Each rear leg of a folding therapy chair needs a short upper piece between its hinge and its main tube. Measure from the hinge pivot, down the line of the fixed stub above, which runs down to the rear at 40° from the vertical. The stub is 40 × 30 mm, 30 mm deep in the folding plane, and ends in a plastic cap 25 mm below the pivot. The main leg, 40 × 30 × 2 mm, bends 15° away from this line, toward the vertical, at a point 99 mm below the pivot. Hinge plates on packers sit against its two sides, 40 mm apart. The leg folds through 100°, and the open upper end will get a 2.5 mm cap. With the leg fully drawn out, the floor pushes up with 570 N, 246 mm behind the pivot. Quantity: 4,000 a year.

The leg's section carries on to the hinge, so the elbow is sawn from 40 × 30 mm S235 tube.

The lower end is cut at 7.5°, half the bend, so it meets the main leg's matching cut without a step. The upper end is square.

Folding sets the length. The stub's capped corner is 15 mm off the centre line and 25 mm below the pivot, so it sweeps a radius of 29.2 mm. The elbow stops 32.5 mm below the pivot, and its own cap brings that to 30 mm. The two ends clear each other at every angle. This leaves a tube 66.6 mm long on its centre line.

The wall is 1.5 mm. At the upper end the floor's push makes about 570 × 0.225 = 128 N m. The section modulus is 1,871 mm³, so the tube alone would see 68 MPa, without counting the hinge plates beside it.

The model, in build123d:

```python
"""Leg elbow.

The origin is the middle of the mitred lower end, at the bend 99 mm below the hinge pivot.
z runs up the stub's line toward the pivot, y to the rear.
"""

from collections import namedtuple
from math import cos, dist, radians, sin, tan
from build123d import *

Tube = namedtuple("Tube", "w h wall length foot head mitre across through", defaults=(0, 0, 0, (), ()))


def along(point, lean, up, rear=0):
    """The side-view point that lies up along, and behind, a leaning line through point."""
    a = radians(lean)
    return point[0] - up * sin(a) + rear * cos(a), point[1] + up * cos(a) + rear * sin(a)


TUBE_R = 3  # the tube's outer corner radius
PIN_HOLE = 8.3  # not used: this tube has no pin holes
CAP_D = 47
BAR_Z = CAP_D / 2
REAR_FOOT = (902, BAR_Z)
LEG_W = 40
LEG_DEEP = 30
FOLD = (714, 366)
STUB_LEAN = 40
STUB_DOWN = 22.5
LEG_LEAN = 25
SEAM = 10
KINK_ANGLE = STUB_LEAN - LEG_LEAN
KINK_UP = ((FOLD[0] - REAR_FOOT[0]) * cos(radians(STUB_LEAN)) + (FOLD[1] - REAR_FOOT[1]) * sin(radians(STUB_LEAN))) / sin(radians(KINK_ANGLE))
KINK = along(REAR_FOOT, LEG_LEAN, KINK_UP)
ELBOW = Tube(LEG_W, LEG_DEEP, 1.5, dist(KINK, FOLD) - STUB_DOWN - SEAM, foot=-KINK_ANGLE / 2)
t = ELBOW

with BuildPart() as piece:
    with BuildSketch(Plane.XY.offset(-t.h)):
        RectangleRounded(t.w, t.h, TUBE_R)
        RectangleRounded(t.w - 2 * t.wall, t.h - 2 * t.wall, TUBE_R - t.wall, mode=Mode.SUBTRACT)
    extrude(amount=t.length + 2 * t.h)
    split(bisect_by=Plane((0, 0, 0), z_dir=(0, -tan(radians(t.foot)), 1)), keep=Keep.TOP)
    split(bisect_by=Plane((0, 0, t.length), z_dir=(-tan(radians(t.mitre)), -tan(radians(t.head)), 1)), keep=Keep.BOTTOM)
    for heights, turn in ((t.across, (0, 90, 0)), (t.through, (90, 0, 0))):
        for z in heights:
            with Locations((0, 0, z)):
                Cylinder(PIN_HOLE / 2, t.w + t.h, rotation=turn, mode=Mode.SUBTRACT)

result = piece.part
```
